Six arms leave the centre frame of a cargo drone like spokes. This part ties each pair of neighbours together, and on four of the six sides it also carries a landing leg.

Requirements, measured from the part's middle:

- The neighbours are 35 mm round aluminium tubes in the same plane. Their axes cross this part's axis 139.7 mm to each side, 30 degrees off square.
- It is welded to both.
- A leg fitting with an 18.1 mm bore slides over it to the middle. Before welding, a 3 mm jig pin, put in from the drone's centre in the plane of the tubes, must fix that fitting's place and roll.
- A hard landing puts up to 280 N on the middle, obliquely from below.
- The closed space must breathe while it is welded.

The yearly need is 1,200.

The leg fitting's bore settles the outside at 18 mm, and welding settles the alloy, 6061. I choose a 1.5 mm wall. About 239 mm lies free between the neighbours. Even if the ends gave no stiffness, 280 N in the middle would make 16.7 N m, and over 296 mm³ that is 57 MPa, or up to 67 MPa in the section through the jig pin's hole, before the rise at its edge. The welded ends bring it lower.

Each piece is sawn to 252 mm. A hole saw in a jig then notches both ends to 35.1 mm at the 30 degree angle, so they sit closely on the neighbours and the weld has no wide gap to fill.

The 3 mm hole for the jig pin goes through one wall at mid-length. The pin comes out once the fitting is tacked, so that the hole also lets hot air out during welding.

The model, in FreeCAD:

```python
"""Ring tube. One side of the ring, notched at both ends to sit on the root tubes."""

import math
import FreeCAD as App
import Part
from FreeCAD import Vector


def sin(angle):
    return math.sin(math.radians(angle))


def cos(angle):
    return math.cos(math.radians(angle))


def tan(angle):
    return math.tan(math.radians(angle))


BOTH = (1, -1)
TUBE_D = 35
TUBE_BORE = TUBE_D + 0.1
RING_A, ROD_D, ROD_WALL = 242, 18, 1.5  # the ring's apothem; the tube of ring, legs, rails and skids
RING_HALF = 126
JIG_PIN = 3  # a pin of the welding jig sets each leg socket's place and roll on its ring tube; the hole vents the tube


def sink(body, bores):
    """Holes in the part that is being built."""
    for at, along, d, depth in bores:
        body = body.cut(Part.makeCylinder(d / 2, depth, at, along))
    return body


def across(at, along, d, width):
    """A hole right through a section of that width, whose middle is at."""
    return at - along * (width / 2), along, d, width


def tube(d, wall, start, end, bores):
    """A length of round tube along x."""
    at, along = Vector(start, 0, 0), Vector(1, 0, 0)
    body = Part.makeCylinder(d / 2, end - start, at, along)
    body = body.cut(Part.makeCylinder(d / 2 - wall, end - start, at, along))
    return sink(body, bores)


RING_NOTCHES = [across(Vector(side * RING_A * tan(30), 0, 0), Vector(side * sin(30), cos(30), 0), TUBE_BORE, 3 * ROD_D) for side in BOTH]
RING_JIG_HOLE = (Vector(0, -ROD_D / 2, 0), Vector(0, 1, 0), JIG_PIN, 2 * ROD_WALL)

side = tube(ROD_D, ROD_WALL, -RING_HALF, RING_HALF, [RING_JIG_HOLE])
side = sink(side, RING_NOTCHES)

result = side
Part.show(result)
```
